A soft roller presses carrier tape onto a driven pin wheel. Design the core that the soft tyre is bonded to.

Measure along the axis from the core's front end. The polyurethane tyre has a 20 mm bore and covers 0 to 60 mm. The pin wheel's rim lies under it from 54.9 to 59.9 mm. The roller turns on a fixed axle, 7.95 mm in diameter, between a shoulder 0.5 mm in front of the datum and a lever's face at 66 mm. It needs about 0.5 mm of end play at each side. It runs on two bought bronze bushes, bore 8 mm, outside 12 mm, 12 mm long, one at each end.

The spring load is about 25 N, and the tape runs at up to 150 mm/s in short steps. The lever throws the roller up by hand for threading, so keep it light. The end beside the tyre is in view. Dry room, 150 a year.

The core has to keep two bushes in line and give the tyre something to bond to. The load is slight: the wheel lies under the rear bush, which can take nearly all of it, and 25 N on one bush of 8 x 12 mm is 0.26 MPa. Aluminium 6061 is stiff enough, light to lift and easy to turn from bar. Black anodising finishes the end that shows.

It is 65.5 mm long, which leaves 0.5 mm to the shoulder and 0.5 mm to the lever. The outside is 19.9 mm, so the adhesive has 0.05 mm all round under the tyre's bore.

Each end has a reamed 12 mm seat, 12 mm deep with a lead-in, and the bush is pressed in flush. Between the seats the bore is 10 mm. That clears the axle by 1 mm all round, and its step gives each bush a shoulder to stop against.

The part in OpenSCAD (millimetres):

```openscad
// Pinch roller core.

$fn = 96;
eps = 0.01;

LEAD_IN = 0.5;
PINCH_CORE = 20;
PINCH_Y = [-58, 7.5];
PINCH_L = PINCH_Y[1] - PINCH_Y[0];
PINCH_BORE = 10;
ROLLER_BUSH_D = 12;
ROLLER_BUSH_L = 12;

// Reamed or bored hole up from z = 0, with a 45 degree lead-in.
module seat(d, depth) {
    rotate_extrude()
        polygon([
            [0, -eps],
            [d / 2 + LEAD_IN + eps, -eps],
            [d / 2, LEAD_IN],
            [d / 2, depth],
            [0, depth]
        ]);
}

// A round body along z with a through bore; edge chamfers both ends.
module turned(d, length, bore, edge) {
    rotate_extrude()
        polygon([
            [bore / 2, 0],
            [d / 2 - edge, 0],
            [d / 2, edge],
            [d / 2, length - edge],
            [d / 2 - edge, length],
            [bore / 2, length]
        ]);
}

module core() {
    difference() {
        turned(PINCH_CORE - 0.1, PINCH_L, bore = PINCH_BORE, edge = 0.5);  // under the tyre's bore by the glue line
        seat(ROLLER_BUSH_D, ROLLER_BUSH_L);
        translate([0, 0, PINCH_L])
            mirror([0, 0, 1])
                seat(ROLLER_BUSH_D, ROLLER_BUSH_L);
    }
}

core();
```
